- Links magnet ring, shaft and propeller in a drone's open outrunner motor; 360 a year.
- Heights from the motor's mounting face, radii from its axis.
- Magnet ring: steel, 37.5 mm outside, 35.9 mm bore, upper edge at 13 mm. It is bonded on. Its magnets end at 12.1 mm, and clear the stator by only 0.3 mm.
- Shaft: 4.03 mm where it presses in, with a shoulder at 14.2 mm.
- Windings reach up to 13.6 mm, from 10.2 out to 15 mm radius. Inside them the fixed bearing tube reaches up to 13 mm and out to 6 mm radius.
- Propeller: seats at 17.5 mm, held by two M2.5 screws 6 mm either side of the axis that reach 3 mm below that face.
- Cooling air must leave through this piece.
- 7,200 rpm, 0.28 N m, 14 N of thrust. Rain can reach it.

With 0.3 mm between magnets and stator, running true matters more than strength. The spigot for the ring, the recess and the shaft's bore are therefore turned in one chucking. The 35.84 mm spigot leaves the ring only 0.03 mm of sideways float for its glue.

The steel ring already carries the magnetic flux, so the bell can be 6061 aluminium and light. Its middle fills the 3.3 mm between the shaft's shoulder and the propeller's seat. That gives the screws 3 mm of thread without letting them through to the fixed bearing tube, 1.2 mm below. The windings, further out, stay 0.6 mm below.

Outside, the bell slopes down as a cone to the ring. Eight milled windows, 8.6 × 3.2 mm, let the air out. The spokes between them are about 3.5 mm wide at their middle radius and share 0.28 / 0.0152 = 18 N, so they are hardly loaded. A 2.2 mm hole lies just inboard of each spoke.

CAD program (build123d, mm):

```python
"""Motor bell."""

import math
from functools import cache
from build123d import *

MOTOR_D = 37.5
WINDOW_R = 15.2
WINDOW_SIZE = (8.6, 3.2)
WINDOWS = 8
SPOKE_HOLE_R, SPOKE_HOLE_D = 12, 2.2
SHAFT_D = 4
RING_TO = 13
BELL_UNDER = 14.2
BELL_TOP = 17.5
BELL_OUTSIDE = [(17.92, 12.2), (17.92, RING_TO), (MOTOR_D / 2, RING_TO), (MOTOR_D / 2, 14), (13.5, BELL_TOP)]
BELL_INSIDE = [(17.1, 12.2), (17.1, 13.2), (15.6, BELL_UNDER)]
PROP_SCREW_X = 6
CUT = Mode.SUBTRACT
SIDES = (1, -1)


def sin(degrees):
    return math.sin(math.radians(degrees))


def cos(degrees):
    return math.cos(math.radians(degrees))


def outline(points, plane=Plane.XY, radius=0):
    """A polygon on a plane, its corners rounded."""
    turn = sum(a[0] * b[1] - a[1] * b[0] for a, b in zip(points, points[1:] + points[:1]))
    with BuildSketch(plane) as sketch:
        Polygon(*(points if turn > 0 else points[::-1]), align=None)
        if radius:
            fillet(sketch.vertices(), radius)
    return sketch.sketch


def discs(d, points, plane):
    with BuildSketch(plane) as sketch:
        with Locations(*points):
            Circle(d / 2)
    return sketch.sketch


def pins(d, points, start, end, plane=Plane.XY, mode=Mode.ADD):
    """Round bosses square to a plane, between two distances from it."""
    extrude(discs(d, points, plane.offset(start)), amount=end - start, mode=mode)


def holes(d, points, start, end, plane=Plane.XY):
    pins(d, points, start, end, plane, CUT)


def turned(profile, mode=Mode.ADD):
    """A solid of revolution about z from (radius, height) corners."""
    revolve(outline(list(profile), Plane.XZ), Axis.Z, mode=mode)


PROP_SCREWS = [(side * PROP_SCREW_X, 0) for side in SIDES]


def motor_windows():
    with BuildSketch() as sketch:
        with PolarLocations(WINDOW_R, WINDOWS):
            SlotOverall(*WINDOW_SIZE, rotation=90)
    return sketch.sketch


SPOKE_HOLES = [(SPOKE_HOLE_R * cos(angle), SPOKE_HOLE_R * sin(angle)) for angle in [(k + 0.5) * 360 / WINDOWS for k in range(WINDOWS)]]


@cache
def make_motor_bell():
    bore = SHAFT_D / 2
    with BuildPart() as bell:
        turned(BELL_OUTSIDE + [(bore, BELL_TOP), (bore, BELL_UNDER)] + BELL_INSIDE[::-1])
        extrude(motor_windows(), amount=BELL_TOP, mode=CUT)
        holes(SPOKE_HOLE_D, SPOKE_HOLES, BELL_UNDER, BELL_TOP)
        holes(2.5, PROP_SCREWS, BELL_UNDER, BELL_TOP)
    return bell.part


result = make_motor_bell()
```
